A piston throws a packed parachute up out of a drone's canister. Between the canister's cup and its rim stands the wall that we need.

Heights are from the shelf under the canister:
- The cup has a 58.2 mm socket, from a shoulder at 26 mm to its mouth at 38 mm.
- The rim has the same bore from 140 mm up to a shoulder at 143.5 mm.
- The piston is 55.2 mm across and slides the whole way.
- The parachute is in a firm bag, so openings in the wall can't catch it.

The ejection cords are stretched latex. They run up outside the wall, over the rim and down inside to the piston, where they reach 27.9 mm from the axis. They press the rim down with 380 N, for months on end. Air must get in behind the piston as it rises. Keep it near 35 g. It stands in sun and drizzle, and 100 are made a year.

Socket and piston leave room for a 58 x 56 mm tube. It has 0.4 mm of play round the piston and 0.1 mm of radial room for adhesive in the sockets. Drawn 6061-T6 is smooth inside and doesn't creep under the cords' standing load, as a plastic wall could. It is sawn to 117.5 mm, drilled in an indexing jig, slit with a 2.5 mm end mill, deburred and anodised.

The cords pass the bore with 0.1 mm to spare and lie across holes, whose edges the drill leaves sharp. A sharp edge or burr could cut one of the four stretched cords. The other three would then push the piston askew, and it could jam with the parachute still in. So every edge in the bore is rounded by about 0.2 mm before the tube is anodised: a hooked deburring blade breaks it, and a ball hone smooths it. At 5 s an edge, the blade takes ten minutes a tube. The model leaves the rounding out, so the drawing asks for it.

Eight staggered rows hold 116 holes of 9.5 mm. They let air in behind the piston and take off 22 g, which leaves about 34 g. The lowest row starts just above the cup's mouth.

The fullest rows have 15 holes. With the slit, about 34 mm² of wall remain there, so 380 N gives 11 MPa, a small part of the alloy's strength.

A slit 2.5 mm wide runs from 41 to 137 mm. It is closed at both ends, and clear of both bonds. So are the holes: their rows are 13 mm apart, and the top one ends at 139.75 mm, which leaves the tube a full ring where it is bonded. Rows 13.1 mm apart would end at 140.45 mm, 0.45 mm inside the rim's socket, where adhesive could run through to the bore.

The model, in FreeCAD:

```python
"""Parachute cage."""

import math
import FreeCAD as App
import Part
from FreeCAD import Vector

CAGE_D = 58
CAGE_BORE = 56
CAGE_TUBE = (26, 143.5)
CAGE_HOLE, CAGE_COLUMNS, CAGE_ROWS, CAGE_ROW_Z, CAGE_ROW_PITCH = 9.5, 16, 8, 44, 13  # the top row ends below the rim's socket
CAGE_SLIT = (2.5, 41, 137)


def polar(r, angle, z=0):
    return Vector(r * math.cos(math.radians(angle)), r * math.sin(math.radians(angle)), z)


VENTS = [(angle, CAGE_ROW_Z + row * CAGE_ROW_PITCH) for row in range(CAGE_ROWS) for column in range(CAGE_COLUMNS)
         for angle in [(column + row % 2 / 2) * 360 / CAGE_COLUMNS] if 12 < angle < 348]  # none beside the slit


def make_parachute_cage():
    """Every edge in the bore is rounded by about 0.2 before anodising, to spare the cords; that isn't drawn."""
    wide, start, end = CAGE_SLIT
    bottom, top = CAGE_TUBE
    tube = Part.makeCylinder(CAGE_D / 2, top - bottom, Vector(0, 0, bottom))
    tube = tube.cut(Part.makeCylinder(CAGE_BORE / 2, top - bottom + 2, Vector(0, 0, bottom - 1)))

    holes = [Part.makeCylinder(CAGE_HOLE / 2, 6, polar(CAGE_BORE / 2 - 2, angle, z), polar(1, angle))
             for angle, z in VENTS]

    r = wide / 2
    low, high = start + r, end - r
    outline = Part.Wire([
        Part.LineSegment(Vector(0, r, low), Vector(0, r, high)).toShape(),
        Part.Arc(Vector(0, r, high), Vector(0, 0, end), Vector(0, -r, high)).toShape(),
        Part.LineSegment(Vector(0, -r, high), Vector(0, -r, low)).toShape(),
        Part.Arc(Vector(0, -r, low), Vector(0, 0, start), Vector(0, r, low)).toShape(),
    ])
    slit = Part.Face(outline).extrude(Vector(CAGE_D, 0, 0))

    return tube.cut(holes + [slit])


result = make_parachute_cage()
Part.show(result)
```
